A planet wheel in a gearbox turns on this pin, which stands out from one side of a carrier 6 mm thick with a 7.98 mm hole. Measured from the carrier's far face, a washer of 0.5 mm, the wheel of 10.4 mm and a second washer follow from 6 mm on and need 0.2 mm of end play in all; a fixed wall stands at 19.8 mm, and a hub nose of 20 mm diameter turns on an axis 18 mm to the side. The wheel's needles, in a bearing of 8 mm bore, run directly on the pin with up to 570 N both ways, in grease, and as little play as possible; the pin must also keep wheel and washers from sliding off, and 6,000 are needed a year.

The needles roll on the pin itself, so it needs a bearing's surface: 100Cr6, turned, hardened to 60 HRC and ground. It is ground to 8.01 mm, 0.01 over the bearing's nominal bore, to take up some of the needles' play. In the 7.98 mm hole that leaves a 0.03 mm press.

A head of 12 mm, 1.5 mm thick, keeps washers and wheel on without a clip. The shank is 6 + 10.4 + 1 + 0.2 = 17.6 mm long, so with its end flush with the carrier's far face the end play is right. The head ends at 19.1 mm, 0.7 mm from the wall, and passes 2 mm from the hub nose.

A grinding wheel cannot leave a sharp corner under the head. A radius of only 0.2 mm there could hold the washer up to 0.2 mm off the head, and that is all the end play. So a groove is turned into the shank right under the head, 1 mm wide and 0.2 mm deep, for the wheel to run out in. The turning tool's own radius in its corner, 0.2 mm at most, stays below the shank's surface. It lies under the washer and the bearing's lip, clear of the needles.

The pin is held at one end only. The load's lever is 5.8 mm, and 570 x 5.8 / 50.3 mm³ = 66 MPa is little for this steel. A 0.5 mm chamfer leads it into the hole.

CAD program (FreeCAD, mm):

```python
"""Input planet pin."""

import FreeCAD as App
import Part
from FreeCAD import Vector

NEEDLES1 = (8, 12, 10)
PIN_OVER = 0.01  # the planets' pins over their bearings' size, to take up the needles' play
PIN1_D = NEEDLES1[0] + PIN_OVER
PLANET1_W = 10.4
WASHER_T = 0.5
FLOAT = 0.1
CARRIER_T = 6
PIN_HEAD_D, PIN_HEAD_T = 12, 1.5
PIN_GROOVE_W, PIN_GROOVE_DEPTH = 1, 0.2  # under the head, for the grinding wheel to run out in; corner radius 0.2 at most
PIN_L = CARRIER_T + PLANET1_W + 2 * WASHER_T + 2 * FLOAT

shank = Part.makeCylinder(PIN1_D / 2, PIN_L - PIN_GROOVE_W)
shank = shank.makeChamfer(0.5, [e for e in shank.Edges if e.CenterOfMass.z < 0.01])

groove = Part.makeCylinder(PIN1_D / 2 - PIN_GROOVE_DEPTH, PIN_GROOVE_W, Vector(0, 0, PIN_L - PIN_GROOVE_W))

head = Part.makeCylinder(PIN_HEAD_D / 2, PIN_HEAD_T, Vector(0, 0, PIN_L))
head = head.makeChamfer(0.4, [e for e in head.Edges if e.CenterOfMass.z > PIN_L + PIN_HEAD_T - 0.01])

pin = shank.multiFuse([groove, head]).removeSplitter()

result = pin
Part.show(result)
```
